A transformer core stands on rubber pads, and bolts hold it down to a steel deck. This part keeps the hum from reaching the bolt. Heights are from the deck, on the bolt's axis.

- Below: a pad of 60 Shore A rubber, 10 mm thick when free.
- On the pad: a steel flange, 4 mm thick, with a 22 mm hole.
- Through the middle: a fixed steel tube, 16 mm outside.
- Above: a steel washer, 34 mm across, which is drawn down until its underside stands at 20.5 mm.
- The flange must touch neither tube nor washer.
- Pad and part together must be squeezed by about 1.5 mm, at no more than 1 MPa on this part.
- Warm, dry indoor air; 8,000 pieces a year.

The flange needs rubber both above it and inside its hole, so one piece has a shoulder and a neck. Moulded chloroprene of 60 Shore A, as hard as the pad, provides both; a flat die-cut ring would leave the hole's edge free to strike the tube.

The shoulder is 8 mm high. Pad, flange and shoulder then stack to 22 mm, and the washer at 20.5 mm takes up the required 1.5 mm. The resulting force is estimated at 490 N and still to be tested. It acts on the ring between 34 and 22 mm, 528 mm², at 0.93 MPa.

The shoulder matches the washer's 34 mm. The neck is 21.6 mm across and as long as the flange is thick, so it drops into the hole by hand. A 16.4 mm bore slips over the tube.

The mould parts under the shoulder, with a pin for the bore. The upper rim is rounded to 1 mm.

The part in build123d (millimetres):

```python
"""Isolating bush. At its free height, which the washer squeezes. Origin: under the shoulder; the neck lies in the flange's hole."""

from build123d import *

CLAMP_T = 4
BUSH_D = 34
BUSH_T = 8
BUSH_NECK = 21.6
BUSH_BORE = 16.4
UP = (Align.CENTER, Align.CENTER, Align.MIN)
DOWN = (Align.CENTER, Align.CENTER, Align.MAX)

with BuildPart() as bush:
    Cylinder(BUSH_D / 2, BUSH_T, align=UP)
    fillet(bush.edges().sort_by(Axis.Z)[-1], 1)
    Cylinder(BUSH_NECK / 2, CLAMP_T, align=DOWN)
    Hole(BUSH_BORE / 2)

result = bush.part
```
